Please design the wheel axle for a skid-steered patrol robot, 160 a year. It links a gearbox to a wheel hub and takes all wheel loads, so that the gearbox sees only torque.

From the gearbox's face outward:
- Gearbox shaft: 14 mm, ending at 33, with a 5 mm key from 7 to 32 whose top is 9 from the axis.
- Two ball bearings, 25 bore and 15 wide, at 30 to 45 and 73 to 88. Their inner rings are pressed on.
- Wheel hub: 20 bore, from 88 to 135, driven by a 6 x 6 x 32 key centred at 111. A 3 mm washer and an 8 mm M16x1.5 nut hold it.

The wheel's middle is at 110 and its radius is 185. Peak torque is 80 N m, both ways. The worst wheel load is 600 N, with 480 N sideways at the ground.

Bending stress is worst just inside the hub, where the key's seat reaches its full width: at 98 the moment is 480 x 185 + 600 x 12 = 96 N m. A 19.97 mm section with a seat 6 wide and 3.5 deep has about 640 mm³, which gives 150 MPa, and it reverses with every turn of the wheel. I choose 42CrMo4, quenched and tempered, which leaves room for the notches at seat and step, but only if the step has a radius.

So the inner corner at 87.5 has a 0.5 mm radius, which ends at the hub's face at 88. The moment there is 480 x 185 + 600 x 22.5 = 102 N m, or 131 MPa before any notch, and a sharp corner would set no limit to what the notch adds. With the radius it raises the stress about 2.2 times, to 290 MPa, which this steel bears.

It is turned, 140 long, and both 25.01 seats are ground in one holding. A 31 mm collar between them sets the bearings 28 apart. The outer seat stops at 87.5, just short of the ring's face, so the hub clamps the ring and not the shaft's step. The hub's seat ends at 133, 2 short of the hub's outer face, so the nut can pull the hub tight.

The inner end is a 14 mm socket that slides over the gearbox shaft. Its keyway runs out into a 19.5 mm undercut, which gives the tool and its chips somewhere to go in a blind hole. That leaves 2.75 of wall under the inner bearing, where there is torque but hardly any bending.

The part in CadQuery (millimetres):

```python
"""Axle."""

import cadquery as cq

LEAD_IN = 0.5
SHAFT_GRIP = 0.01
DRIVE_SHAFT = 14
DRIVE_KEY = 5
WHEEL_BEARING = (25, 52, 15)
INNER_SEAT = 30
OUTER_SEAT = 73
CLIP_Z = 88
HUB_END = 135
HUB_BORE = 20
AXLE_SEAT = WHEEL_BEARING[0] + SHAFT_GRIP
AXLE_THREAD = 16
AXLE_START = 9
AXLE_END = 149
AXLE_OUTSIDE = [(23.3, AXLE_START, INNER_SEAT - 1), (AXLE_SEAT, INNER_SEAT - 1, INNER_SEAT + WHEEL_BEARING[2]),
                (31, INNER_SEAT + WHEEL_BEARING[2], OUTER_SEAT), (AXLE_SEAT, OUTER_SEAT, CLIP_Z - 0.5),
                (HUB_BORE - 0.03, CLIP_Z - 0.5, HUB_END - 2), (AXLE_THREAD, HUB_END - 2, AXLE_END)]
AXLE_RELIEF = (13.7, HUB_END - 2, HUB_END + 1)
STEP_RADIUS = 0.5  # eases the notch between outer bearing seat and hub seat, and ends at the hub's face
AXLE_SOCKET_END = 42
AXLE_KEYWAY_TOP = 9.3
KEYWAY_RELIEF = (19.5, 30, 38)  # the keyway's tool and chips run out into this undercut
HUB_KEY = 6
HUB_KEY_LENGTH = 32
HUB_KEY_Z = 111
KEY_SEAT = 6.5


def spun(corners):
    """An outline of (radius, z) revolved about z."""
    return cq.Workplane("XZ").polyline(corners).close().revolve(360, (0, 0), (0, 1))


def stepped(steps):
    """The (radius, z) line of steps (diameter, from, to), with a lead-in on each edge."""
    line = []
    for k, (d, start, end) in enumerate(steps):
        for z, way, other in ((start, 1, k - 1), (end, -1, k + 1)):
            rise = (d - steps[other][0]) / 2 if 0 <= other < len(steps) else d
            edge = [(d / 2 - LEAD_IN, z), (d / 2, z + way * LEAD_IN)] if rise > LEAD_IN else [(d / 2, z)]
            line += edge[::way]
    return line


axle = spun([(0, AXLE_START), *stepped(AXLE_OUTSIDE), (0, AXLE_END)])

# the notch at the foot of the hub seat
notch = HUB_BORE / 2 + 1
axle = axle.edges(
    cq.selectors.BoxSelector((-notch, -notch, CLIP_Z - 1), (notch, notch, CLIP_Z), boundingbox=True)
).fillet(STEP_RADIUS)

relief = (
    cq.Workplane("XY", origin=(0, 0, AXLE_RELIEF[1]))
    .circle(HUB_BORE / 2)
    .circle(AXLE_RELIEF[0] / 2)
    .extrude(AXLE_RELIEF[2] - AXLE_RELIEF[1])
)
socket = spun([
    (0, AXLE_START),
    (DRIVE_SHAFT / 2 + LEAD_IN, AXLE_START),
    (DRIVE_SHAFT / 2, AXLE_START + LEAD_IN),
    (DRIVE_SHAFT / 2, AXLE_SOCKET_END),
    (0, AXLE_SOCKET_END),
])
keyway_relief = (
    cq.Workplane("XY", origin=(0, 0, KEYWAY_RELIEF[1]))
    .circle(KEYWAY_RELIEF[0] / 2)
    .extrude(KEYWAY_RELIEF[2] - KEYWAY_RELIEF[1])
)
keyway = cq.Workplane("XY", origin=(0, 0, AXLE_START)).box(
    AXLE_KEYWAY_TOP, DRIVE_KEY, KEYWAY_RELIEF[1] - AXLE_START, centered=(False, True, False)
)
hub_keyway = (
    cq.Workplane("YZ", origin=(KEY_SEAT, 0, HUB_KEY_Z))
    .slot2D(HUB_KEY_LENGTH, HUB_KEY, 90)
    .extrude(HUB_BORE - KEY_SEAT)
)

result = axle.cut(relief).cut(socket).cut(keyway_relief).cut(keyway).cut(hub_keyway)
```
